A drive wheel slides onto a keyed 20 mm shaft, and this piece keeps it there. The wheel's outer face is flat round the bore out to 118 diameter. The bore is 20, and its keyway reaches 12.8 from the axis. The shaft ends 11 mm inside that face and has an M6 thread in its end, 18 deep. One M6 socket screw with a 10 mm head pulls the wheel against the shaft's shoulder with 9 kN. A fitter handles the piece at every tyre change. It is in plain view and gets dust and damp from floor cleaning. Two wheels per vehicle, 120 pieces a year.

The screw's head is 10 mm wide and the wheel's bore 20, so this washer is a small bridge that carries the full 9 kN. Even a wide M6 washer, 18 mm across, would slip into the bore.

I make it 48 in diameter, 4 thick, with a 6.6 hole. The load turns the ring inside out: 9,000 x 5.85 / 2π = 8,400 N mm, over a section 20.7 wide and 4 thick, gives about 150 N/mm² on average. A 30 mm washer would still cover the keyway, but its narrower ring would see about 270. The larger one costs little more.

It is round with one hole, so it is turned from 50 mm bar in free-cutting steel, which leaves clean chips and a good face. The outer edges have 0.8 mm chamfers for the hand. Zinc plating keeps off rust.

The part in build123d (millimetres):

```python
"""Hub washer."""

from build123d import *

CLEAR = {3: 3.4, 4: 4.5, 5: 5.5, 6: 6.6, 8: 9}
HUB_WASHER = (48, 4)


def outline(points, plane=Plane.XY, radius=0):
    with BuildSketch(plane) as sketch:
        Polygon(*points, align=None)
        if radius:
            fillet(sketch.vertices(), radius)
    return sketch.sketch


def turned(profile, mode=Mode.ADD):
    """A body of revolution about z from (diameter, z) corners."""
    revolve(outline([(d / 2, z) for d, z in profile], Plane.XZ), Axis.Z, mode=mode)


def sleeve_profile(outside, bore, length, edge=0.3):
    return [(bore, 0), (outside - 2 * edge, 0), (outside, edge), (outside, length - edge), (outside - 2 * edge, length), (bore, length)]


outside = HUB_WASHER[0]
bore = CLEAR[6]
length = HUB_WASHER[1]
edge = 0.8

with BuildPart() as sleeve:
    turned(sleeve_profile(outside, bore, length, edge))

result = sleeve.part
```
